Please design the piece that puts an optical fibre and a small metal-cased light sensor on one axis, inside a plastic housing. All distances run inward from the housing's front face, where the fibre plug's collar stops.

- Fibre ferrule: 2.5 mm diameter, reaching 10.8 mm in.
- Sensor can: 4.7 mm diameter, front at 11.5 mm, with a 1.8 mm wide lens standing 0.5 mm ahead of it. Its 5.4 mm rim starts at 16.5 mm. The can is glued from behind.
- Housing bore: 3.4 mm at the front, widening to 3.58 mm at a shoulder 10.5 mm in; from there 5.7 mm, widening to 5.8 mm at the back. Your piece enters from the back.

Keep the fibre within 0.1 mm of the can's axis. Ground the piece through the can's case. The collar takes the plugging force, so only sliding friction reaches you. Indoor air, alcohol wipes, 600 a year.

Alignment and grounding both point to metal. C360 brass conducts and turns freely, and turning needs no mould.

The ferrule runs in a 2.55 mm bore and the can sits in a 4.75 mm seat. Each has 0.025 mm of radial play, so the two can be 0.05 mm apart at worst, plus machining error. To keep that error small, bore and seat are cut in one chucking. The outside is turned first, while the bar is solid, because the finished walls are 0.375 and 0.425 mm thick.

A 3.3 mm tube and a 5.6 mm barrel clear the housing by at least 0.1 mm in diameter. The step between them stops on the housing's shoulder and leaves a 1 mm floor under the can. The front end sits 0.2 mm behind the housing's face, clear of the collar. A chamfer guides the ferrule in. The seat ends 0.5 mm short of the can's rim, which leaves a groove for glue.

The part in CadQuery (millimetres):

```python
"""Sleeve. Along z, its mouth at z = 0 and its seat toward -z; the housing's front face is at z = 0.2.

The X constants run inward from a point 5 mm behind that face: NOSE_X is the face, BACK_X the housing's back.
"""

import cadquery as cq

BACK_X = 11.5
NOSE_X = -5
SLEEVE_D, BARREL_D, FLOOR_T, EDGE_BREAK = 3.3, 5.6, 1, 0.1
BORE_D, MOUTH_D, MOUTH_IN = 2.55, 2.8, 0.2
SEAT_D, SEAT_L = 4.75, 4.5  # the can goes in dry; glue fills the groove left under its rim
CAN_L = 5
CAN_X = BACK_X - CAN_L
SLEEVE_X = NOSE_X + MOUTH_IN
SLEEVE_L = CAN_X + SEAT_L - SLEEVE_X
TUBE_L = CAN_X - FLOOR_T - SLEEVE_X

floor = SEAT_L - SLEEVE_L
sleeve = (
    cq.Workplane("XZ")
    .polyline([
        (MOUTH_D / 2, 0), (SLEEVE_D / 2 - EDGE_BREAK, 0), (SLEEVE_D / 2, -EDGE_BREAK), (SLEEVE_D / 2, -TUBE_L),
        (BARREL_D / 2, -TUBE_L), (BARREL_D / 2, -SLEEVE_L), (SEAT_D / 2 + EDGE_BREAK, -SLEEVE_L),
        (SEAT_D / 2, EDGE_BREAK - SLEEVE_L), (SEAT_D / 2, floor), (BORE_D / 2, floor),
        (BORE_D / 2, (BORE_D - MOUTH_D) / 2),
    ])
    .close()
    .revolve(360, (0, 0, 0), (0, 1, 0))
)

result = sleeve
```
